In a pressure sensor a taut metal foil bows under the measured gas. This part forms the gas chamber on one side of it. Its datum is the foil's plane and centre.

- The foil is nickel alloy 625, 0.125 mm thick and 54 mm across. It is free over 40 mm and joined gas-tight outside that.
- At 110 kPa of overload the foil must land after 0.25 mm.
- Gas enters on the axis through a 12.7 mm tube with a 10.2 mm bore.
- A baffle faces the inlet and forms part of the landing surface: a disc 18 mm across and 1 mm thick, with three 5 mm tabs reaching 14 mm from the axis. Gas must pass round it.
- An 8 mm heating plate lies against the back, held by three M3 × 12 screws on a 32 mm circle.
- The gas may be corrosive. Pressure runs from vacuum to 2.75 bar gauge, at 45 °C. Nothing may outgas.
- 600 a year.

Corrosive gas and a welded foil both point to nickel alloy 625. It resists the gas, welds to the foil and expands with it, so warming does not change the foil's tension. At 600 a year the cup is turned from bar.

The foil side steps down from a 7 mm wide land. The first step, 40 mm across and 0.25 mm deep, is the floor that catches the foil. The next is 28.6 mm across and 1 mm deeper, so the baffle's tabs rest in it with the baffle flush. Under that a 24 mm well, another 1 mm deep, lets gas out through 3 mm wide gaps between the tabs.

From the back a 5.5 mm deep socket holds the tube square for welding, and the tube stops on a 1.25 mm shoulder. Together these depths make the 9 mm height.

The M3 holes are blind, 5 mm deep for 4 mm of screw, and leave 3.75 mm of metal below the chamber floor. The cup is stress-relieved before the land is lapped, so that the land stays flat.

The part in CadQuery (millimetres):

```python
"""Px cup. The origin is the centre of its back; the foil lies on z = 9, the top."""

import cadquery as cq

TUBE_D = 12.7
TUBE_BORE = 10.2
CAPSULE_D = 54
SPAN_D = 40
CUP_H, CHAMBER_H, WELL_D, WELL_H, CUP_PCD, CUP_TAP = 9, 0.25, 24, 1, 32, 5
PX_SOCKET = 5.5
BAFFLE_T = 1
REGISTER_D = 28.6
PLAY = 0.1
CUP_TURN = 60

result = (
    cq.Workplane("XY")
    .circle(CAPSULE_D / 2)
    .extrude(CUP_H)
    .faces(">Z")
    .workplane(origin=(0, 0, CUP_H))
    .hole(SPAN_D, CHAMBER_H)
    .faces(">Z")
    .workplane(origin=(0, 0, CUP_H))
    .hole(REGISTER_D, CHAMBER_H + BAFFLE_T)
    .faces(">Z")
    .workplane(origin=(0, 0, CUP_H))
    .cboreHole(TUBE_BORE, WELL_D, CHAMBER_H + BAFFLE_T + WELL_H)
    .faces("<Z")
    .workplane(origin=(0, 0, 0))
    .hole(TUBE_D + PLAY, PX_SOCKET)
    .faces("<Z")
    .workplane(origin=(0, 0, 0))
    .polarArray(CUP_PCD / 2, CUP_TURN, 360, 3)
    .hole(3, CUP_TAP)
)
```
